A gas vessel of 6 kg rides on top of a balancer's barrel, and the whole swings with a robot arm. Design the spacer that sits between the two tubes.

Take the barrel's axis as datum. The barrel is 100 mm in diameter. The vessel is 105 mm, its axis parallel and 112 mm away. Rigid gas pipes join them, so this distance must not change. At each of two places a steel band, 20 mm wide and 0.8 mm thick, is drawn tight round both tubes and the spacer. Nothing may be welded to either tube, as both hold pressure. Spray reaches the parts. Two per robot, 400 a year.

The band supplies all the holding force, so the saddle only has to work in compression and keep the tubes apart. It is a flat profile with a hollow on each side, cut to the two tubes' own radii, 50 and 52.5 mm. Between them 112 − 50 − 52.5 = 9.5 mm of steel is left at the thinnest point, which is ample under a band clamp.

The piece reaches 50 mm along the line between the axes, so its horns wrap part of each tube and keep the saddle in line with both axes. They don't stop saddle and vessel from sliding round the barrel together, as the hollow there is concentric with it; the bands' grip does that. The vessel's weight, if it acts fully sideways, turns it with 6 × 9.81 × 0.112 = 6.6 N m. Each band presses its saddle on the barrel with twice its own pull, so at a friction of 0.15 a pull of 6.6 / (2 × 2 × 0.15 × 0.05) = 220 N in each band holds it, and a tight screw band gives far more. The two outer flanks follow the straight lines that touch both tubes. The band lies flat against them and keeps the saddle in place.

As the profile is the same right through, it is laser-cut from 20 mm S235 plate, the band's own width. No machining follows, only paint.

The part in FreeCAD (millimetres):

```python
"""Saddle."""

import math
import FreeCAD as App
import Part
from FreeCAD import Vector

BARREL_OUTSIDE = 100
VESSEL_D = 105
VESSEL_HEIGHT = 112
SADDLE_WIDTH = 20

x0, x1 = VESSEL_HEIGHT / 2 - 25, VESSEL_HEIGHT / 2 + 25
lean = math.acos((BARREL_OUTSIDE - VESSEL_D) / 2 / VESSEL_HEIGHT)


def flank(x):
    """The height at x of the line that touches both the barrel and the vessel."""
    return (BARREL_OUTSIDE / 2 - x * math.cos(lean)) / math.sin(lean)


barrel_y = math.sqrt((BARREL_OUTSIDE / 2) ** 2 - x0 ** 2)
vessel_y = math.sqrt((VESSEL_D / 2) ** 2 - (VESSEL_HEIGHT - x1) ** 2)

upper = [
    Vector(x0, barrel_y, 0),
    Vector(x0, flank(x0), 0),  # its flanks lie against the band
    Vector(x1, flank(x1), 0),
    Vector(x1, vessel_y, 0),
]
lower = [Vector(p.x, -p.y, 0) for p in reversed(upper)]
vessel_arc = Part.Arc(upper[-1], Vector(VESSEL_HEIGHT - VESSEL_D / 2, 0, 0), lower[0])
barrel_arc = Part.Arc(lower[-1], Vector(BARREL_OUTSIDE / 2, 0, 0), upper[0])

profile = Part.Wire(
    Part.makePolygon(upper).Edges
    + [vessel_arc.toShape()]
    + Part.makePolygon(lower).Edges
    + [barrel_arc.toShape()]
)
saddle = Part.Face(profile).extrude(Vector(0, 0, SADDLE_WIDTH))

result = saddle
Part.show(result)
```
